- Holds a landing gear's strut up against a plastic bracket under a small helicopter.
- Datum: the strut's axis at mid-width.
- Strut: 2.5 mm spring wire, running across the aircraft, straight for 18 mm to each side of the middle.
- Bracket: a foot 34.8 mm wide and 18 mm long, 0.1 mm above the wire's axis, with half a groove for the wire. Its two pilot holes for 2.2 mm tapping screws lie 9 mm right and 5 mm ahead, and 9 mm left and 5 mm behind.
- Landing on both skids pushes the wire up into the bracket. Landing on one skid also levers it down onto this part's far end: the skid is 88 mm from the middle, and half of the helicopter's 1.4 kg, 7 N, comes on each strut there, more in a hard landing. In flight the undercarriage and camera hang from it: about 0.7 kg on two struts, with about 5 N on the front one.
- The wire must not slide or rattle.
- Yearly need: 2.

The greatest load comes from a landing on one skid. The wire pivots on the bracket's edge, 17.4 mm out, and presses on the plate's opposite edge, 14.9 mm out: 7 x (88 - 17.4) / (17.4 + 14.9) = 15 N, against 5 N in flight. Even three times that, 46 N at 5.9 mm beyond a screw, gives 270 N mm, or 12 MPa in a section of 18 x 2.75 mm; printed ABS bears about 30 MPa. So the part is a plain clamp plate, printed flat in ABS.

It is 29.8 x 18 mm, inside the bracket's foot and well within the straight part of the wire. Corners are rounded to 3 mm.

Its upper face lies 0.1 mm below the wire's axis. With the bracket 0.1 mm above, the halves stay 0.2 mm apart, so the screws squeeze the wire and not each other. That is what stops it from sliding.

The plate is 3.9 mm thick, and 2.75 mm remain under the groove. The two 2.4 mm holes follow the bracket's diagonal pattern, with one screw on each side of the wire, so the plate can't tip about it.

The part in build123d (millimetres):

```python
"""Strut cap."""

from collections import namedtuple
from build123d import *

HALF_GAP, PLATE_T = 10, 1
SKIN = HALF_GAP + PLATE_T
PLAY = 0.1
BRACKET_L = 18
BRACKET_WALL = 3.9
CAP_SCREWS = ((-9, -5), (9, 5))
STRUT_CAP_T = 4
STRUT_D = 2.5
X = Vector(1, 0, 0)
Z = Vector(0, 0, 1)
UP = (Align.CENTER, Align.CENTER, Align.MIN)
CUT = Mode.SUBTRACT
PITCH = {2: 0.4, 2.5: 0.45, 3: 0.5}
LEAD_IN = 0.3
Drilling = namedtuple("Drilling", "kind d at way depth")


def drilled(d, at, way, depth):
    return Drilling("drill", d, Vector(at), way, depth)


def cut_holes(holes):
    """Tapped holes run on at the core size for two pitches; reamed ones have a lead-in."""
    for hole in holes:
        with Locations(Plane(hole.at, z_dir=hole.way)):
            Cylinder(hole.d / 2, hole.depth, align=UP, mode=CUT)
            if hole.kind == "tap":
                Cylinder((hole.d - PITCH[hole.d]) / 2, hole.depth + 2 * PITCH[hole.d], align=UP, mode=CUT)
            if hole.kind == "ream":
                Cone(hole.d / 2 + LEAD_IN, hole.d / 2, LEAD_IN, align=UP, mode=CUT)


def boss(d, at, way, length, mode=Mode.ADD):
    with Locations(Plane(at, z_dir=way)):
        Cylinder(d / 2, length, align=UP, mode=mode)


BRACKET_X = SKIN + BRACKET_WALL

with BuildPart() as part:
    with BuildSketch(Plane.XY.offset(-PLAY)):
        RectangleRounded(2 * BRACKET_X, BRACKET_L, 3)
    extrude(amount=PLAY - STRUT_CAP_T)
    boss(STRUT_D, (-2 * SKIN, 0, 0), X, 4 * SKIN, CUT)
    cut_holes([drilled(2.4, (x, y, 0), -Z, STRUT_CAP_T) for x, y in CAP_SCREWS])

result = part.part
```
